This link makes a garden wagon's two front wheels steer together. Measured from its middle, it joins two steering arms at 111.25 mm on each side; there it turns on steel sleeves 12 mm across and 4.6 mm long, each clamped by an M8 bolt between the arm and a washer. At the middle, the tail of the drawbar's yoke pushes it sideways through another 12 mm sleeve, 6.6 mm long. That sleeve swings on its own arc, and wanders about 1.5 mm across the link between straight ahead and full lock. Steering at a standstill puts up to 430 N on the middle sleeve. The link hangs low, in mud and wet grass. One per wagon, 30,000 a year.

All three joints lie in one plane, so a flat bar will do, blanked with its holes in one stroke so that their spacing comes from the die. It is 4 mm S235, which leaves 0.6 mm of play on the 4.6 mm sleeves when the nuts are tight.

The end holes are 12.4 mm, 222.5 mm apart. A third round hole would bind, because the middle sleeve runs on a different arc. I make it a slot 12.4 mm wide and 14.4 mm long, set across the bar: it gives 1 mm each way but still drives the bar lengthwise.

The bar is 28 mm wide, which leaves 6.8 mm beside the slot. There 430 N over 54 mm² is only 8 MPa. The round sleeve meets the slot's straight side along a line 4 mm long, with a peak pressure of about 800 MPa (Hertz). S235 starts to yield there at about 420 MPa, so the side beds in: a dent 0.5 mm wide and about 0.005 mm deep brings the pressure down to 215 MPa. That is little beside the 0.4 mm of play in the slot. The ends are round, and the bar is powder coated.

CAD program (OpenSCAD, mm):

```openscad
/* Tie bar. The yoke drives it by the slot in its middle. */

$fn = 96;

THICK = 4;
THIN = 3;
LEG_D = 25;
LEG_Y = 128;
SPACER_Y = LEG_Y + LEG_D / 2 + THIN;
KINGPIN_Y = SPACER_Y - LEG_D / 2; // each kingpin is plugged into a front leg, and its knuckle turns on it
ARM_L = 95;
ARM_TOE = 12;
TIE_W = 28;
TIE_L = 2 * (KINGPIN_Y - ARM_L * sin(ARM_TOE));
TIE_SLOT = 2;
PIVOT_D = 12;
PIVOT_FIT = 0.4;
PIVOT_HOLE = PIVOT_D + PIVOT_FIT;

// l is the distance between the centres of the round ends
module slot(l, d) {
    hull()
        for (x = [-l / 2, l / 2])
            translate([x, 0]) circle(d = d);
}

linear_extrude(THICK)
    difference() {
        slot(TIE_L, TIE_W);
        rotate(90) slot(TIE_SLOT, PIVOT_HOLE);
        for (x = [-TIE_L / 2, TIE_L / 2])
            translate([x, 0]) circle(d = PIVOT_HOLE);
    }
```
